At each end of a gantry beam, two rails stick out past the beam's end plate. A folded steel angle guards them at the back and the end, but the top is open to falling chips and to fingers. A lid must close it.

- The gap between end plate and angle is 78.7 mm. The angle's inside bend has a radius of 5.5 mm.
- Measured from the beam's rail face, the rails reach out 47 mm, the ball blocks 65 mm and the angle's end wall 130 mm. At the left end a carriage plate slides past the lid's place 65 mm out, and its edge comes within 20 mm of the end wall.
- The blocks run 46 mm below the lid.
- The lid stays on for good and bears only an accidental knock.
- Two a machine, 60 a year.

The passing carriage sets the one free dimension. At 58 mm wide, the lid covers the rails and stays 7 mm clear of the moving plate. Any wider, and weld distortion could bring them together.

So the lid closes only part of the top. The outer 72 mm stay open to chips and fingers, and at the left end the plate can crush a hand there against the angle's end wall. No fixed lid can close the plate's own path. The scanners that watch the gantry's lanes don't yet make it safe. With a lane entered they only hold the gantry to a jog at 250 mm/s, which doesn't stop the carriage, and they look just 300 mm to the side, so that someone beside the lane can still reach the wall. The safety relay must also stop the carriage and take the torque off its drive while the left lane is entered, and the left scanner's field must reach 1500 mm out from the end wall, as far as it looks ahead and behind. The left angle also needs a crushing-hazard sign on its end wall.

Its length is the gap itself, 78.7 mm, so it needs no flange or overlap. The corners have a 6 mm radius, just over the angle's inside bend, so the lid lies flat against both walls.

Nothing behind it needs access from above, so it is welded to the angle and has no screws. That calls for mild steel. I take 4.76 mm S235, thick enough to weld without burning through and to shrug off a knock. The flat piece is laser-cut, and being symmetrical it fits either end of the beam.

The model, in CadQuery:

```python
"""End lid."""

import cadquery as cq

T5 = 4.76
T10 = 9.53
BEAM_L = 2570
BEAM_END = BEAM_L / 2 + T10
END_COVER_X = 1378
END_LID = 58

result = (
    cq.Workplane("XY")
    .rect(END_COVER_X - T5 - BEAM_END, END_LID)
    .extrude(-T5)
    .edges("|Z")
    .fillet(6)
)
```
